This is the moving iron of a small pilot valve for air at up to 10 bar: a coil draws it back 0.3 mm, which opens a supply seat in front and shuts an exhaust seat behind; we need 100,000 a year. Measured back from its front face at rest, it runs in a 5.1 mm tube that starts at 4 mm, and the fixed core's face is at 15.35; a return spring, 6.4 mm outside in 0.35 wire, stands on the tube's rim and needs 3 mm, all within an 8 mm chamber. It carries a rubber seat pad in front, 2.5 mm across and 1.5 deep with a 3.1 mm root, and behind it a loose rubber pad with a 2.3 mm flange and its 2 mm spring, which together take 3.55 mm of depth, and a pressed-in ring 2.825 mm across and 1.5 long; a button's cone, sloping 0.7 in 1, pushes on the front rim 3 mm from the axis, and exhaust air must pass along it to a 0.6 mm hole.

The coil needs a magnetic part that resists damp air, so it's 430 stainless, turned from bar. The body is 5 mm, 0.1 under the tube, and 15 mm long, which leaves 0.35 mm to the core.

A 7.5 mm head, 1 mm thick, takes the return spring, with a 5.6 mm step to centre it. The head's rim is bevelled to the button's slope.

Two milled airways, 1.5 wide and 0.3 deep, give about 0.8 mm² against 0.28 mm² in the exhaust hole, so they don't throttle it.

The front pocket is undercut to 3.1 mm, which locks the rubber in. The rear pocket is 2.5 mm wide and 5 deep, and opens to 2.8 for the ring's press fit. That shoulder is 1.45 deep, so the ring stands 0.05 proud and keeps the pole from sticking to the core. A 0.8 mm hole bleeds the pocket into an airway.

The model, in CadQuery:

```python
"""Armature."""

import cadquery as cq

RAMP = 0.7
ARM_D = 5
ARM_L = 15
HEAD_D = 7.5
HEAD_T = 1
HEAD_FLAT = 6
LIFT = 0.3
BEVEL = RAMP * (HEAD_D - HEAD_FLAT) / 2
AIRWAY_W, AIRWAY_H, PERCH_D, PERCH_L = 1.5, 0.3, 5.6, 0.6
PAD_D = 2.5
PAD_T = 1.5
ANCHOR_D = 3.1
ANCHOR_W = 0.7
POLE_GAP = 0.35
POCKET_L = 5
RETAINER_D = 2.8
RETAINER_L = 1.5
BLEED_D = 0.8
BLEED_X = -11.2
RETAINER_SEAT = RETAINER_L - POLE_GAP + LIFT


def along_x(d, x0, x1):
    return cq.Workplane("YZ", origin=(x0, 0, 0)).circle(d / 2).extrude(x1 - x0)


def armature_blank():
    blank = along_x(ARM_D, -ARM_L, 0)
    for s in (-1, 1):  # two airways lead to the exhaust seat
        airway = (
            cq.Workplane("XY", origin=(-ARM_L, 0, s * (ARM_D / 2 - AIRWAY_H)))
            .slot2D(2 * (ARM_L - HEAD_T - AIRWAY_W) + AIRWAY_W, AIRWAY_W)
            .extrude(s * ARM_D)
        )
        blank = blank.cut(airway)
    head = (  # the head, bevelled for the button's ramp
        cq.Workplane("XY")
        .polyline([(0, 0), (0, HEAD_FLAT / 2), (-BEVEL, HEAD_D / 2), (-HEAD_T, HEAD_D / 2), (-HEAD_T, 0)])
        .close()
        .revolve(360, (0, 0, 0), (1, 0, 0))
    )
    perch = along_x(PERCH_D, -HEAD_T - PERCH_L, -HEAD_T)  # centres the spring
    return blank.union(head).union(perch)


def make_seat_pad():  # shuts the supply; vulcanised into the armature's head, and keyed in its undercut
    return along_x(PAD_D, -PAD_T, 0).union(along_x(ANCHOR_D, -PAD_T, ANCHOR_W - PAD_T))


result = (
    armature_blank()
    .cut(make_seat_pad())
    .cut(along_x(PAD_D, -ARM_L, POCKET_L - ARM_L))  # the exhaust pad's pocket, bled into an airway
    .cut(along_x(RETAINER_D, -ARM_L, RETAINER_SEAT - ARM_L))
    .cut(cq.Workplane("XY", origin=(BLEED_X, 0, 0)).circle(BLEED_D / 2).extrude(ARM_D))
)
```
